- Drives a sliding link from a hand lever in a trailer coupler's release.
- Fixed for good in the lever, a 4 mm steel strip; its hole will suit the pin.
- Runs in a slot 8.5 mm wide in the link, also 4 mm thick, which lies 1.25 mm below the lever. It must slide and turn there.
- A fixed plate lies 4.75 mm below the link and must not be touched.
- The lever is lowered into place with the pin already in it.
- Side force: 74 N in use, up to 330 N if the lever is forced.
- Rain and grit; 20,000 a year.

With the pin already in the lever, its lower end has to drop through the link's slot, so that end has no head. It is a plain 8 mm cylinder, 6.5 mm long: 1.25 mm of gap, 4 mm of link and 1.25 mm beyond. The full thickness of the link bears on it even when the lever tilts a little, and 3.5 mm stays free above the plate.

Above, the pin steps to 6 mm for the lever's 4 mm. The shoulder sets its depth, and the end is upset to a 9 mm head, so the pin can't drop out.

C10C wire is soft enough to upset and strong enough here. A forced 330 N acts about 3.25 mm from the step and bends the 6 mm section with 1.1 Nm, about 50 MPa. Cold heading makes the step without waste.

CAD program (FreeCAD, mm):

```python
"""Link pin."""

import math

import FreeCAD as App
import Part
from FreeCAD import Vector

STRIP = 4
LINK_GAP = 1.25
LINK_PIN_D = 8
LINK_PIN_TAIL = 6
LINK_PIN = [(LINK_PIN_D, STRIP + 2 * LINK_GAP), (LINK_PIN_TAIL, STRIP)]
steps = LINK_PIN
head_d = 9
head_h = 2

cylinders = []
z = 0
for d, length in steps:
    cylinders.append(Part.makeCylinder(d / 2, length, Vector(0, 0, z)))
    z += length
pin = cylinders[0].multiFuse(cylinders[1:]).removeSplitter()
pin = pin.makeFillet(0.5, [e for e in pin.Edges if e.BoundBox.ZMax < 0.01])

# domed head, level at its crown
dome_h = head_h - 0.5
dome_r = ((head_d / 2) ** 2 + dome_h**2) / (2 * dome_h)
mid_x = head_d / 4
mid_z = z + head_h - dome_r + math.sqrt(dome_r**2 - mid_x**2)
base = Vector(0, 0, z)
corner = Vector(head_d / 2, 0, z)
rim = Vector(head_d / 2, 0, z + 0.5)
crown = Vector(0, 0, z + head_h)
profile = Part.Wire(
    [
        Part.LineSegment(base, corner).toShape(),
        Part.LineSegment(corner, rim).toShape(),
        Part.Arc(rim, Vector(mid_x, 0, mid_z), crown).toShape(),
        Part.LineSegment(crown, base).toShape(),
    ]
)
head = Part.Face(profile).revolve(Vector(0, 0, 0), Vector(0, 0, 1), 360)

result = pin.fuse(head).removeSplitter()
Part.show(result)
```
